A battery pack 35 mm wide is strapped against the underside of a racing quadcopter, and something must stop it sliding and keep it off the screw heads there. Four heads, 5.7 mm in diameter and 1.65 mm high, stand on a 30.5 mm square round the centre of a flat aluminium plate. The plate is solid for 19 mm fore and aft of that centre, and the strap slots begin 21.9 mm to either side. Landings press the pack upward with about 50 N, outdoors, on grass and hard ground. We build 300 craft a year.

Rubber gives the grip, and EPDM stands up to sun and weather. I cut it by laser from self-adhesive sheet, which needs no die for 300 pieces.

A plain rectangle has to pass between the heads, so it could be long only one way. A cross uses the free space both ways: one bar is 36 by 23 mm, the other 23 by 38 mm. Its edges pass the heads with 0.9 mm to spare, and it stays on the solid part of the plate, clear of the strap slots. At 3 mm thick it stands 1.35 mm proud of the heads. Its area is about 1,170 mm², so 50 N presses with only 0.04 MPa and the rubber hardly sinks. Corners rounded to 2 mm are less likely to peel.

The model, in build123d:

```python
"""Battery cushion. Self-adhesive rubber cross between the four screw heads: it grips the pack and keeps it off them."""

from build123d import *

BLEND_R = 2
WEB_L = 38  # the plate is solid for 19 mm fore and aft of its centre
CUSHION_W, CUSHION_BAR, CUSHION_T = 36, 23, 3  # for a pack 35 wide

with BuildPart() as cushion:
    with BuildSketch() as cross:
        Rectangle(CUSHION_W, CUSHION_BAR)
        Rectangle(CUSHION_BAR, WEB_L)
        fillet(cross.vertices(), BLEND_R)
    extrude(amount=CUSHION_T)

result = cushion.part
```
